- Fairs the flow behind the hub of an underwater thruster, standing still while the hub spins.
- Datum: the hub's end face, 41 mm across; distances run downstream along the axis. Two M3 screw heads stand 3 mm proud of that face, within radius 13.
- Water and sand leave the motor through holes in the hub's end, so the joint there must stay open. Two of every six thrusters stand upright, with the outlet down.
- The surrounding duct has two opposite notches, 6.2 mm wide, floors at radius 43.3. They start 10 mm upstream of the datum and open at the outlet, 1 mm upstream of it. M2.5 screws enter radially, 5.5 mm upstream.
- Propeller blades come no nearer than 15 mm upstream.
- Wash of about 4 m/s either way, a few newtons; knocks, sun, sea water.
- 1,800 a year.

With only a few newtons of drag, two fins are enough to hold the cone, and they disturb the wash less than four.

It is moulded in ASA, for its resistance to sunlight, on a flat parting at the cone's rim. The rim matches the 41 mm hub and stands 1 mm behind it: clear of the spinning face, and a gap for water and sand to escape. The cone closes over 23 mm. Its shell is about 2.2 mm thick, and the hollow clears the screw heads.

In an upright thruster the cone without a drain is a cup nearly 21 mm deep: sand sinks into it and stays, and so does sea water after a dive. A 5 mm hole, moulded through the tip on the axis, lets both out.

The fins are 4.4 mm thick at the rim's plane and thin downstream, which gives draft as well as a finer trailing edge. At the root they run 14 mm along the cone and sweep up to the duct.

Each ends in a lug 6 mm wide that reaches into its notch to 10 mm upstream of the hub's end face, and stays 5 mm short of the blades. The lugs are drilled and tapped M2.5 after moulding, 6.8 mm deep.

CAD program (CadQuery, mm):

```python
"""Tail cone. z = 0 lies on the thruster's axis, 27 mm upstream of the hub's end face, and +z points upstream."""

import cadquery as cq

POD_R = 20.5
SHELL = 2.2
DRAFT = 0.7
LUG_W = 6
LUG_L = 8.5
FIN_SEAT_R = 43.3
FIN_SCREW_Z = -21.5
FIN_TOP = -17
FIN_ROOT_R, FIN_SWEEP, FIN_HALF = 12, 14, 2.2
FIN_ANGLES = (90, 270)
LUG_TAP_DEPTH = 6.4
HUB_Z0 = -24
BAND = 3  # thickness of the hub's end cap
CAP_Z0 = HUB_Z0 - BAND
TAIL_Z = CAP_Z0 - 1
CONE_ROWS = ((POD_R, 0), (16.2, 11), (8.5, 20), (0, 23))  # radius, height
CONE_INNER_ROWS = ((POD_R - SHELL, 0), (14.2, 10), (7.2, 18.2), (0, 20.8))
DRAIN_D = 5


def tapped(d, start, depth):
    """A blind thread along -x, and its tap drill running on for two pitches to a point."""
    pitch = {2: 0.4, 2.5: 0.45, 3: 0.5, 4: 0.7, 5: 0.8}[d]
    core = d - pitch
    end = depth + 2 * pitch
    return (
        cq.Workplane("XZ", origin=start)
        .polyline([(0, 0), (0, d / 2), (-depth, d / 2), (-depth, core / 2), (-end, core / 2), (-end - 0.3 * core, 0)])
        .close()
        .revolve(360, (0, 0, 0), (1, 0, 0))
    )


def pod_cone(rows, z, way):
    """A solid pod cone that stands on z and points along way."""
    points = [(r, z + way * h) for r, h in rows]
    return (
        cq.Workplane("XZ")
        .spline(points, tangents=[(-0.2, way), (-1, 0)])
        .lineTo(0, z)
        .close()
        .revolve(360, (0, 0, 0), (0, 1, 0))
    )


def strut(inner, outer):
    """A drafted strut along +x between two sections: radius, height of its broad and its narrow edge, and their half widths."""
    (r0, *_), (r1, *_) = inner, outer
    sections = [
        [(-broad, z0), (broad, z0), (narrow, z1), (-narrow, z1)]
        for _, z0, z1, broad, narrow in (inner, outer)
    ]
    return (
        cq.Workplane("YZ", origin=(r0, 0, 0))
        .polyline(sections[0]).close()
        .workplane(offset=r1 - r0)
        .polyline(sections[1]).close()
        .loft(ruled=True)
    )


# one fin with its lug, along +x
lug = (
    cq.Workplane("XY", origin=(FIN_SEAT_R + 0.1 - LUG_L / 2, 0, TAIL_Z))
    .rect(LUG_L, LUG_W)
    .extrude(FIN_TOP - TAIL_Z, taper=DRAFT)
)
fin = (
    strut(
        (FIN_ROOT_R, TAIL_Z, TAIL_Z - FIN_SWEEP, FIN_HALF, 1.3),
        (FIN_SEAT_R - 0.3, TAIL_Z, TAIL_Z - 0.8, FIN_HALF, 2.1),
    )
    .union(strut(
        (POD_R + 3, TAIL_Z, TAIL_Z + 0.6, FIN_HALF, 2.1),
        (FIN_SEAT_R - LUG_L + 1, TAIL_Z, FIN_TOP - 0.5, FIN_HALF, 1.5),
    ))
    .union(lug)
)
screw_hole = tapped(2.5, (FIN_SEAT_R + 0.1, 0, FIN_SCREW_Z), LUG_TAP_DEPTH + 0.4)

part = pod_cone(CONE_ROWS, TAIL_Z, -1)
for angle in FIN_ANGLES:
    part = part.union(fin.rotate((0, 0, 0), (0, 0, 1), angle))

part = part.cut(pod_cone(CONE_INNER_ROWS, TAIL_Z, -1))

# drains the cone of an upright thruster through its tip
drain = cq.Workplane("XY", origin=(0, 0, TAIL_Z)).circle(DRAIN_D / 2).extrude(-(CONE_ROWS[-1][1] + 1))
part = part.cut(drain)

for angle in FIN_ANGLES:
    part = part.cut(screw_hole.rotate((0, 0, 0), (0, 0, 1), angle))

result = part
```
